Design one cylinder of a nested vacuum capacitor, the smallest of the fixed set; 2,000 a year.

It stands in a groove of a copper plate. The groove floor is the datum. The groove is 1.5 mm deep and 1.1 mm wide, and its inner flank, 50.06 mm in diameter, centres the cylinder.

Two moving cylinders pass it, one inside with a 49.40 mm outer diameter, one outside with a 52.32 mm bore. At full capacitance their tips come down to 3.0 mm, and the plate that carries them comes down to 21.4 mm. There the overlap must be at least 16.5 mm. The radial gaps on both sides should be equal.

Test voltage is 5 kV in high vacuum, and the part is brazed at 860 °C.

The groove fixes the bore at 50.06 mm, which leaves 0.33 mm to the inner neighbour. The same gap outside puts the outer diameter at 51.66 mm and the wall at 0.8 mm. At 5 kV a centred gap sees 15.2 kV/mm.

A length of 19.9 mm gives 16.9 mm of overlap and keeps the tip 1.5 mm from the opposite plate, so the end gap is never the weak one. Both edges of the free end are rounded to 0.3 mm, since a sharp edge would start field emission. The foot stays square to sit on the groove floor.

OFHC copper conducts well and stays clean in vacuum. The cylinder is turned from drawn tube in one chucking, because a wall this thin would go out of round if gripped again.

CAD program (FreeCAD, mm):

```python
"""Fixed electrode A."""

import FreeCAD as App
import Part
from FreeCAD import Vector

RING_COUNT, RING_FIRST_D, RING_WALL, RING_H, RING_EDGE_R = 12, 49.4, 0.8, 19.9, 0.3
GAP = 0.33
RING_DS = [RING_FIRST_D + 2 * i * (RING_WALL + GAP) for i in range(RING_COUNT)]
FIXED_DS = RING_DS[1::2]


def make_electrode(d):
    """One cylinder, its free end rounded against field emission."""
    ring = Part.makeCylinder(d / 2, RING_H).cut(Part.makeCylinder(d / 2 - RING_WALL, RING_H))
    rims = [e for e in ring.Edges if abs(e.CenterOfMass.z - RING_H) < 1e-4]
    return ring.makeFillet(RING_EDGE_R, rims)


result = make_electrode(FIXED_DS[0])
Part.show(result)
```
